Each camera in our airborne camera head looks out through a round window, 30 mm in diameter and 2 mm thick. One is germanium, the other coated glass. Both chip easily and must be replaceable. This part holds the window on the camera's front plate and keeps rain out.

The plate is flat, 3 mm thick, with a 25 mm opening, and can be drilled as needed from behind. Screw heads at its corners leave a clear circle of 48 mm. The lens ends 5 mm behind the plate's front face, so nothing ahead of the window may narrow the view below 25 mm or throw reflections into it. Keep the part shallow, because it swings close to the ground in a landing. Two on each aircraft, 120 a year.

The part is a ring with a seat and a flare, so it is turned from aluminium bar and anodised black against reflections.

The window lies in a seat of 30.3 mm diameter and 3.2 mm depth. With 2 mm of glass this leaves 1.2 mm for an O-ring of 1.5 mm cord in front of it. The ring is squeezed by a fifth, seals the window's front face against rain and presses the window softly onto the plate, so no metal edge bears on the brittle front face. It does not seal the joint between bezel and plate, where rain would creep in and reach the camera round the window's rim and through the screw holes. A 1.5 mm fillet of neutral-cure silicone is therefore run all round the bezel's outside edge, where it meets the plate, once the screws are tight; it is cut away to change a window, and then renewed. The fillet is 43 mm across, so it stays within the clear circle of 48 mm, and it cures for a day before the camera goes out in the rain.

The throat is 25 mm, as wide as the plate's opening, and flares at 45° to 30 mm at the mouth.

Four M2 screws come from behind through the plate, so the front stays smooth. Their threads are 3.8 mm deep on a 35.2 mm circle, midway between the seat and the 40 mm outside, with about 1.4 mm of wall on each side. The ring stands only 6.5 mm proud.

The part in OpenSCAD (millimetres):

```openscad
// Bezel. A 1.5 mm fillet of silicone, run round its foot once it is screwed on, seals it to the plate.

$fn = 96;

BEZEL_D = 40;
BEZEL_L = 6.5;
BEZEL_MOUTH = [25, 30];
BEZEL_PCD = 35.2;
BEZEL_THREAD = 3.8;
WINDOW_SEAT = [30.3, 3.2];
eps = 0.01;

// A body of revolution about z through points [diameter, z].
module turned(points) {
    rotate_extrude()
        polygon([for (p = points) [p[0] / 2, p[1]]]);
}

module ring_of(diameter, count, start = 0) {
    for (k = [0 : count - 1])
        rotate(start + 360 * k / count)
            translate([diameter / 2, 0, 0])
                children();
}

function bezel_bore() =
    let (seat = WINDOW_SEAT[0], deep = WINDOW_SEAT[1],
         throat = BEZEL_MOUTH[0], mouth = BEZEL_MOUTH[1])
    [
        [seat + 0.6, 0],
        [seat, 0.3],
        [seat, deep],
        [throat, deep],
        [throat, BEZEL_L - (mouth - throat) / 2],
        [mouth, BEZEL_L]
    ];

module screw_hole() {
    translate([0, 0, -eps]) {
        cylinder(d = 2, h = BEZEL_THREAD + eps);
        cylinder(d = 1.6, h = BEZEL_THREAD + 1 + eps);
    }
}

difference() {
    turned(concat(bezel_bore(), [
        [BEZEL_D - 2, BEZEL_L],
        [BEZEL_D, BEZEL_L - 1],
        [BEZEL_D, 0]
    ]));
    ring_of(BEZEL_PCD, 4) screw_hole();
}
```
